- Holds the two skins of a drone's wing apart and ties them to the spar, ahead of the aileron. One in each wing, 240 a year.
- Station: 1,600 mm from the aircraft's centre. Datum: x forward from the main axle, z from the plane where the skins part.
- Spar: carbon tube, 19.9 mm, at x 118, z 9.
- Room between the skins, glue allowed for: at x 163, z -5 to 13; at x 118, -7 to 22; at x 38, -3 to 17; at x 22, -2 to 14.
- Ahead: glass tape inside the nose reaches back to x 164.
- Behind: the aileron's hinge strip, front face x 22.
- A shear web, x 105 to 108, ends 1 mm short of it behind the spar.
- A 3 mm cable passes at x 90, z 7.
- Load: lift of a 180 mm strip of wing, about 75 N at 3.8 g, or 110 N with the factor.

At 110 N the rib needs little strength; it needs an exact outline. Laser-cut birch plywood, 3 mm thick, gives that and a gluing edge for both skins.

It starts 13 mm behind the wing's nose, just clear of the tape, and ends against the hinge strip, so the aileron's opening stays free. The spar hole is 20.1 mm, a sliding fit that glue fills. About 3 mm of wood remains above the tube, where the wing is shallow, and nearly 6 mm below.

A window of 58 x 12 mm behind the spar passes the cable and saves weight. It runs from x 38 to 96, so the wood stays solid opposite the end of the shear web. Its lower edge is at z 1 because the underside rises toward the rear; some 3 to 4 mm is left there, and about 4 mm above the window's rear end.

The part in CadQuery (millimetres):

```python
"""Outer rib, drawn flat in the side view: x is the brief's x, y is the brief's z, and the thickness lies half on each side of z = 0."""

import math
import cadquery as cq

WING_WALL = 1.0
BOND = 0.15  # glue line between a skin and what it lies on
NOSE_LAP = 12
TENON_PLAY = 0.2
ROOT_Y, TIP_Y = 320, 1805
WING = [(ROOT_Y, 226, -102), (TIP_Y, 168, -30)]
UPPER, LOWER = 0.105, 0.033  # depth of the section above and below the parting, per chord
SPAR_X, SPAR_Z, TUBE_PLAY = 118, 9, 0.1
TIP_SPAR_D = 20
AILERON_CHORD = 55
HINGE_SPAR = (3, 7)


def fair(rows, x):
    """The row at x, on straight lines through the two rows."""
    a, b = rows
    t = (x - a[0]) / (b[0] - a[0])
    return [p + (q - p) * t for p, q in zip(a[1:], b[1:])]


def steps(first, last, count):
    return [first + (last - first) * k / count for k in range(count + 1)]


def middle(span):
    return (span[0] + span[1]) / 2


def size(span):
    return span[1] - span[0]


AILERON_SWEEP = math.degrees(math.atan2(WING[1][2] - WING[0][2], TIP_Y - ROOT_Y))


def upper_shape(s):
    """The upper line of every aerofoil, 1 at its crest; s runs from 0 at the leading edge to 1."""
    return 1.5 * math.sqrt(3 * s) * (1 - s) if 0 < s < 1 else 0


def lower_shape(s):
    return math.sqrt(5 * s) * (1.25 * (1 - s)) ** 2 if 0 < s < 1 else 0


def foil_height(le, te, depth, shape, x, inset=0):
    """Height of one side of a section at x, or of the line that lies inset inside it."""

    def height(at):
        return WING_WALL + BOND + depth * (le - te) * shape((le - at) / (le - te))

    return min(height(x + inset * math.sin(a)) - inset * math.cos(a) for a in steps(-0.4, math.pi / 2, 14))


def hinge_line_x(y, offset):
    """x at the station y of a line that lies offset ahead of the aileron's hinge."""
    return fair(WING, y)[1] + AILERON_CHORD + offset / math.cos(math.radians(AILERON_SWEEP))


first, thick = 1600, 3
y = first + thick
le, te = fair(WING, y)
front, rear = le - (NOSE_LAP + 1), hinge_line_x(y, HINGE_SPAR[1])

# Top and bottom of the room between the panel's skins, less the glue lines
places = [front - (front - rear) * (1 - math.cos(a)) for a in steps(0, math.pi / 2, 12)]
top = [(x, foil_height(le, te, UPPER, upper_shape, x, WING_WALL + BOND)) for x in places]
bottom = [(x, -foil_height(le, te, LOWER, lower_shape, x, WING_WALL + BOND)) for x in reversed(places)]
parameters = list(range(len(places)))

rib = (
    cq.Workplane("XY", origin=(0, 0, -thick / 2))
    .spline(top, parameters=parameters)
    .lineTo(*bottom[0])
    .spline(bottom[1:], parameters=parameters, includeCurrent=True)
    .close()
    .moveTo(SPAR_X, SPAR_Z)
    .circle((TIP_SPAR_D - TUBE_PLAY + TENON_PLAY) / 2)
    .extrude(thick)
)

window_x, window_y = (38, 96), (1, 13)
window = (
    cq.Workplane("XY")
    .box(size(window_x), size(window_y), 2 * thick)
    .edges("|Z")
    .fillet(5)
    .translate((middle(window_x), middle(window_y), 0))
)

result = rib.cut(window)
```
